Between a valve's float lever and its float rod we need a joint piece that sets the rod's angle in 12° steps, up to 36° either way. Datum: the clamp bolt's axis and the teeth's pitch plane.

The lever ends in a disc of 11 mm radius, occupying 1 to 6 mm above that plane, with 30 radial 60° V-teeth between 13 and 22 mm diameter; a gap between two teeth lies on the line from the lever's pivot through the bolt. An M8 × 22 bolt passes through both, its 13 mm hexagon head on your side, with a 2 mm spring washer and 6.8 mm nut beyond the lever.

The rod lies in the pitch plane. It is 8 mm thick and ends in a 10 mm long 1:6 cone with a 7 mm M6 tail; the cone's large end sits 33 mm from the bolt's axis. The float pushes across the rod with 55 N, 400 mm from the bolt. Wet service up to 80 °C, 10,000 a year.

The piece is a toothed disc, a short tongue and a round socket. Investment casting in 304 gives all three with the teeth finished; the socket is then faced, bored and tapped in one chucking, so that cone and thread share an axis.

The disc is 4.5 mm thick behind the teeth. With the lever, washer and nut that uses 20.3 mm of the 22 mm bolt. The full socket starts 12 mm from the bolt's axis, which clears the lever's disc by 1 mm. Under the disc it reaches back to 9 mm, leaving about 1.5 mm beside the bolt head's corners, which is tight for a spanner.

The tongue is weakest where it meets the socket, 17 mm wide: 55 N × 391 mm over 4.5 × 17²/6 gives about 100 MPa, half the casting's yield.

The socket is 18 mm across, 5 mm of wall round the rod. Its cone is 11 mm deep, 1 mm more than the rod's, so the tail can always draw the rod tight. The tail ends 17 mm deep, and its last 0.6 mm is chamfer; drawn that 1 mm deeper, it needs full thread to 17.4 mm and gets 17.5 mm. The 5 mm tap hole runs 1.5 mm further for the tap's lead, to 19 mm. That takes a bottoming tap: the usual blind-hole tap's lead is 2 to 3 mm long and would end the full thread at 17 mm or less. An ordinary drill's 140° point, 0.9 mm long, then ends at 19.9 mm and leaves 1.1 mm before the socket's back face, 21 mm deep. With the hole 1 mm deeper it would leave a mere 0.1 mm skin, and a 118° point, 1.5 mm long, would break through.

The part in FreeCAD (millimetres):

```python
"""Adjuster."""

import math
import FreeCAD as App
import Part
from FreeCAD import Vector

CAST_EDGE = 1
DRILL_POINT = 0.18  # a 140 degree point's length per diameter
DISC_D, DISC_T, BOLT_HOLE = 22, 4.5, 8.5
TEETH, TEETH_ANGLE, TEETH_BORE = 30, 60, 13  # coarse enough to be cast; a tooth moves the level by 84 mm
TEETH_ROOT, TEETH_CREST, TEETH_FILLET = 1, 0.4, 0.2  # the disc's face from the pitch plane, the crests' width, the roots' radius
SOCKET_D, NECK_W, NECK_FROM, SOCKET_FROM, SOCKET_TO = 18, 15.5, 9, 12, 33
ROD_D = 8
TAPER = 1 / 6
TAIL_D = 6
SOCKET_CONE, SOCKET_CORE, SOCKET_TAP, SOCKET_DRILL = 11, 5, 17.5, 19  # depths and tap drill of the rod's socket

X, Y, Z = Vector(1, 0, 0), Vector(0, 1, 0), Vector(0, 0, 1)
ORIGIN = Vector(0, 0, 0)


def polygon_face(points):
    """A flat face with the given corners."""
    return Part.Face(Part.makePolygon(points + points[:1]))


def rod_socket():
    """The cone that seats the rod, from z = 0 down, and the tapped hole behind it. The cone is deeper than the rod's, for draw."""
    profile = [
        (0, 0),
        (ROD_D / 2, 0),
        ((ROD_D - TAPER * SOCKET_CONE) / 2, -SOCKET_CONE),
        (TAIL_D / 2, -SOCKET_CONE),
        (TAIL_D / 2, -SOCKET_TAP),
        (SOCKET_CORE / 2, -SOCKET_TAP),
        (SOCKET_CORE / 2, -SOCKET_DRILL),
        (0, -SOCKET_DRILL - DRILL_POINT * SOCKET_CORE),  # the drill's point stays clear of the socket's back face
    ]
    return polygon_face([Vector(x, 0, z) for x, z in profile]).revolve(ORIGIN, Z, 360)


def toothed_ring():
    """Radial teeth about z = 0. The flanks run to the centre, so that two rings mesh; the crests are flat, and clear the rounded roots."""
    half = math.radians(TEETH_ANGLE / 2)
    flank = math.tan(half)
    dip = math.asin(math.tan(math.pi / TEETH / 2) / flank)
    crest = [(d / 2, d / 2 * math.tan(dip) - TEETH_CREST / 2 / flank) for d in (DISC_D, TEETH_BORE)]

    # a groove along x, with its rounded root, dipped towards the rim
    start = TEETH_BORE / 2 - 1
    tangent = TEETH_FILLET / flank  # from the sharp root to the fillet's ends, along the flanks
    left = Vector(start, -tangent * math.sin(half), tangent * math.cos(half))
    right = Vector(start, tangent * math.sin(half), tangent * math.cos(half))
    root = Vector(start, 0, TEETH_FILLET / math.sin(half) - TEETH_FILLET)
    top_left = Vector(start, -2 * TEETH_ROOT * flank, 2 * TEETH_ROOT)
    top_right = Vector(start, 2 * TEETH_ROOT * flank, 2 * TEETH_ROOT)
    profile = Part.Wire([
        Part.Arc(left, root, right).toShape(),
        Part.LineSegment(right, top_right).toShape(),
        Part.LineSegment(top_right, top_left).toShape(),
        Part.LineSegment(top_left, left).toShape(),
    ])
    groove = Part.Face(profile).extrude(X * (DISC_D / 2)).rotated(ORIGIN, Y, math.degrees(dip))

    section = [(TEETH_BORE / 2, -TEETH_ROOT), (DISC_D / 2, -TEETH_ROOT), *crest]
    ring = polygon_face([Vector(x, 0, z) for x, z in section]).revolve(ORIGIN, Z, 360)
    for i in range(TEETH):
        ring = ring.cut(groove.rotated(ORIGIN, Z, i * 360 / TEETH))
    return ring


socket = Part.makeCylinder(SOCKET_D / 2, SOCKET_TO - NECK_FROM, Vector(SOCKET_TO, 0, 0), -X)
socket = socket.makeFillet(CAST_EDGE, [e for e in socket.Edges if isinstance(e.Curve, Part.Circle)])

# room for the float lever's disc
room = Part.makeBox(
    SOCKET_D, 2 * SOCKET_D, SOCKET_D,
    Vector(SOCKET_FROM - SOCKET_D, -SOCKET_D, -TEETH_ROOT),
)
socket = socket.cut(room)
socket = socket.makeFillet(CAST_EDGE, [
    e for e in socket.Edges
    if isinstance(e.Curve, Part.Circle) and abs(e.CenterOfMass.x - SOCKET_FROM) < 0.1
])

# disc and tongue
disc = Part.makeCylinder(DISC_D / 2, DISC_T, Vector(0, 0, -TEETH_ROOT - DISC_T))
tongue = polygon_face([
    Vector(x, y, -TEETH_ROOT)
    for x, y in [(0, DISC_D / 2), (0, -DISC_D / 2), (SOCKET_FROM, -NECK_W / 2), (SOCKET_FROM, NECK_W / 2)]
]).extrude(Vector(0, 0, -DISC_T))
disc = disc.fuse(tongue).removeSplitter()

bolt_hole = Part.makeCylinder(BOLT_HOLE / 2, 2 * DISC_D, Vector(0, 0, -DISC_D))

result = (
    socket.fuse(disc)
    .fuse(toothed_ring().rotated(ORIGIN, Z, 180 / TEETH))
    .cut(bolt_hole)
    .cut(rod_socket().rotated(ORIGIN, Y, 90).translated(Vector(SOCKET_TO, 0, 0)))
    .removeSplitter()
)
Part.show(result)
```
